A robot's front bumper must move back when it touches something and so release two switches. This piece carries the bumper and guides it. Datum: midway between two guide pins; x across, y rearward.

- Slides on a flat steel plate, 12 mm rearward from rest, stopped both ways by the pins
- Pins: 8 mm, at x ±111, y 0; 8 mm under their heads, of which a washer takes 1
- Bumper: two M6 wing studs at x ±111, y −53
- Two springs at x ±88, 10 inside, 36 long at rest, press against a wall at y 25
- Switch levers at x ±41 are held pressed at y −9 at rest. The switches fill the room ahead of them out to x ±66
- Springs give 26 N at rest and 46 N at full travel; the wheels can push with 600 N against the stops
- Floor-level damp; 3,000 a year

Everything lies in one plane, so a flat laser-cut plate does it all, with no bends or added parts. 6.35 mm of S235 fits under the pin heads with 0.65 mm of play and gives the M6 studs six threads. Tumbling takes the burrs off for sliding, and zinc guards against damp.

Two slots, 8.8 × 20 mm, guide the plate, and their ends are the stops. At 600 N each pin takes 300 N, or 300 / (8 × 6.35) = 6 MPa of bearing pressure.

The springs sit on tangs cut from the same plate. A tang of 6.5 × 6.35 mm measures 9.1 mm across its corners and enters the 10 mm spring. At 22 mm long it stays 2 mm off the wall at full travel.

A 16 mm bar joins the two sides behind the switches. Two small nubs on its front edge press the levers.

CAD program (CadQuery, mm):

```python
"""Bumper slider. The ends of its slots stop it both ways; its tangs carry the springs, and two nubs on its bar press the switches' levers.

Drawn where it stands in the robot at rest: the brief's datum, midway between the pins, is at x = 0, y = -313, and the plate's underside at z = 109.53 above the floor.
"""

import cadquery as cq

SIDES = (1, -1)
T6 = 6.35
T10 = 9.53
BUCKLE_X, BUCKLE_Y = 111, -366
CASTER_H = 100
NOSE_TOP = CASTER_H + T10
SLOT_WALL_Y = -288
SLIDER_SLOT_Y, BUMPER_TRAVEL = -313, 12
SLIDER_BAR, SLIDER_BAY, NUB_X, NUB_Y = (-319, -303), 70, 41, -322
TANG_X, TANG_W, TANG_L, TANG_ROOT = 88, 6.5, 22, -324
PIN_D = 8

BUCKLE_SEATS = [(s * BUCKLE_X, BUCKLE_Y) for s in SIDES]
SLIDER_PINS = [(s * BUCKLE_X, SLIDER_SLOT_Y) for s in SIDES]

front, tail, tip, side = BUCKLE_Y - 8, SLOT_WALL_Y - BUMPER_TRAVEL - 1.3, TANG_ROOT + TANG_L, TANG_W / 2
near, far = SLIDER_BAR
half = [(0, near), (NUB_X - 6, near), (NUB_X - 3, NUB_Y, 2), (NUB_X + 3, NUB_Y, 2), (NUB_X + 6, near), (SLIDER_BAY, near, 3), (SLIDER_BAY, front, 6),
        (BUCKLE_X + 12, front, 6), (BUCKLE_X + 12, tail, 4), (BUCKLE_X - 11, tail, 4), (BUCKLE_X - 11, TANG_ROOT, 2), (TANG_X + side, TANG_ROOT), (TANG_X + side, tip, 1),
        (TANG_X - side, tip, 1), (TANG_X - side, TANG_ROOT), (TANG_X - 8, TANG_ROOT, 1), (TANG_X - 8, far, 4), (0, far)]

# One half of the plate; a corner's third number is its radius
slider = cq.Workplane("XY", origin=(0, 0, NOSE_TOP)).polyline([c[:2] for c in half]).close().extrude(T6)
for x, y, *radius in half:
    if radius:
        slider = slider.edges(cq.selectors.NearestToPointSelector((x, y, NOSE_TOP + T6 / 2))).fillet(radius[0])
slider = slider.union(slider.mirror("YZ"))

# Slots for the pins, and the buckles' screw holes
below = cq.Workplane("XY", origin=(0, 0, NOSE_TOP - 1))
slots = (
    below.pushPoints([(x, y - BUMPER_TRAVEL / 2) for x, y in SLIDER_PINS])
    .rect(PIN_D + 0.8, PIN_D + BUMPER_TRAVEL)
    .extrude(T6 + 2)
    .edges("|Z")
    .fillet(4)
)
screws = (
    cq.Workplane("XY", origin=(0, 0, NOSE_TOP - 1))
    .pushPoints(BUCKLE_SEATS)
    .circle(6 / 2)
    .extrude(T6 + 2)
)

result = slider.cut(slots).cut(screws)
```
